We need 3,000 insulating sockets a year to hold six contacts on a circuit board, where a replaceable gauge tube plugs in. Heights are from the board's face.

- **Contacts:** barbed, 1.88 mm in diameter and 12 mm long under a 2.5 mm rim, soldered to the board. Centres (x, y): (0, 0), (±5.9, 0.95), (±4.0, -5.12), (0, -6.5).
- **Leakage:** the centre contact carries 120 pA beside others at up to 180 V. Keep the error below 1.2 pA. Flux must wash out from its pad and the guard ring round it.
- **Tube's guard:** a steel sleeve of 18.6 mm bore, flared at its mouth to 20 mm inside and 21.6 mm outside, with a 4.2 mm keyway toward +y. Its mouth stops at 1.3 mm.
- **Wrong angle:** the sleeve must be blocked more than 6.9 mm before home.
- **Above:** the tube's insulators end at 13.8 mm; the contact rims add 0.4 mm.
- **Conditions:** air at 70 °C, knocks of 50 g.

Leakage picks the material. From 180 V, an error of 1.2 pA means 180 / 1.2e-12 = 1.5e14 ohm, so I use PTFE, which insulates very well and takes up almost no water. It cannot be injection moulded, so the socket is milled from round bar. Outline, key and holes are cut in one set-up, which keeps the contacts true to the guide.

The body is 18.4 mm in diameter, 0.2 mm under the sleeve's bore. Warming by 50 °C takes up 18.4 x 1.2e-4 x 50 = 0.11 mm of that. At 12 mm high, it meets the sleeve 10.7 mm before home.

The key is 4 mm wide and reaches 11.3 mm from the axis, past the sleeve's wall, so a turned sleeve lands on it. Hollows beside its root give the cutter room. A 0.5 mm chamfer leads the sleeve on.

Holes of 1.8 mm grip the barbs. Underneath, two crossing channels, 5 mm wide and 1 mm high, let flux wash out from the centre pad.

CAD program (OpenSCAD, mm):

```openscad
// Tube socket.

$fn = 96;
eps = 0.01;

PIN_D = 1;
GUARD_BORE = 18.6;
FOIL = 0.3;
GRID_D = 11;
GRID_WIRE = 0.2;
COLLECTOR_D = 0.3;
FEED_R = 6.5;
FEED_ANGLE = 38;  // the three filament pins
GRID_Y = PIN_D / 2 + FOIL + COLLECTOR_D / 2;  // the grid stands off centre, away from the filaments
POST_X = (GRID_D - GRID_WIRE - PIN_D) / 2;
SOCKET_H = 12;
SOCKET_LEAD = 0.5;
SOCKET_PLAY = 0.2;  // warm PTFE takes up most of the play
KEY_W = 4;
KEY_TIP = 11.3;
KEY_ROOT = 8.8;
KEY_RELIEF = 2;
WASH_W = 5;
WASH_H = 1;  // channels through which flux is washed from the collector's pad and guard ring
CONTACT_HOLE = 1.8;
SOCKET_D = GUARD_BORE - SOCKET_PLAY;

function polar(r, angle) = [r * cos(angle), r * sin(angle)];

GRID_PINS = [for (s = [-1, 1]) [s * (POST_X + PIN_D), GRID_Y]];
LONG_PINS = concat(GRID_PINS, [for (s = [-1, 0, 1]) polar(FEED_R, 270 + s * FEED_ANGLE)]);  // then spare filament, common, working filament
PINS = concat([[0, 0]], LONG_PINS);  // the collector's short pin is in the middle

// half section with the lead-in chamfer at the top
module lead_profile(reach) {
    polygon([
        [0, 0],
        [reach, 0],
        [reach, SOCKET_H - SOCKET_LEAD],
        [reach - SOCKET_LEAD, SOCKET_H],
        [0, SOCKET_H]
    ]);
}

module slot(h, r1, r2) {
    hull()
        for (y = [0, 2 * KEY_RELIEF])
            translate([0, y, 0])
                cylinder(h = h, r1 = r1, r2 = r2);
}

// room for the cutter, flared at the top to chamfer the edge
module relief() {
    translate([0, 0, -eps])
        slot(SOCKET_H + 2 * eps, KEY_RELIEF, KEY_RELIEF);
    translate([0, 0, SOCKET_H - SOCKET_LEAD])
        slot(SOCKET_LEAD + eps, KEY_RELIEF, KEY_RELIEF + SOCKET_LEAD + eps);
}

difference() {
    union() {
        rotate_extrude()
            lead_profile(SOCKET_D / 2);
        // the reliefs trim the key to KEY_W
        rotate([90, 0, 90])
            linear_extrude(KEY_W + KEY_RELIEF, center = true)
                lead_profile(KEY_TIP);
    }

    for (s = [-1, 1])
        translate([s * (KEY_W / 2 + KEY_RELIEF), KEY_ROOT, 0])
            relief();

    for (angle = [0, 90])
        rotate([0, 0, angle])
            translate([-KEY_TIP - 1, -WASH_W / 2, -eps])
                cube([2 * KEY_TIP + 2, WASH_W, WASH_H + eps]);

    for (p = PINS)
        translate([p[0], p[1], -eps])
            cylinder(h = SOCKET_H + 2 * eps, d = CONTACT_HOLE);
}
```
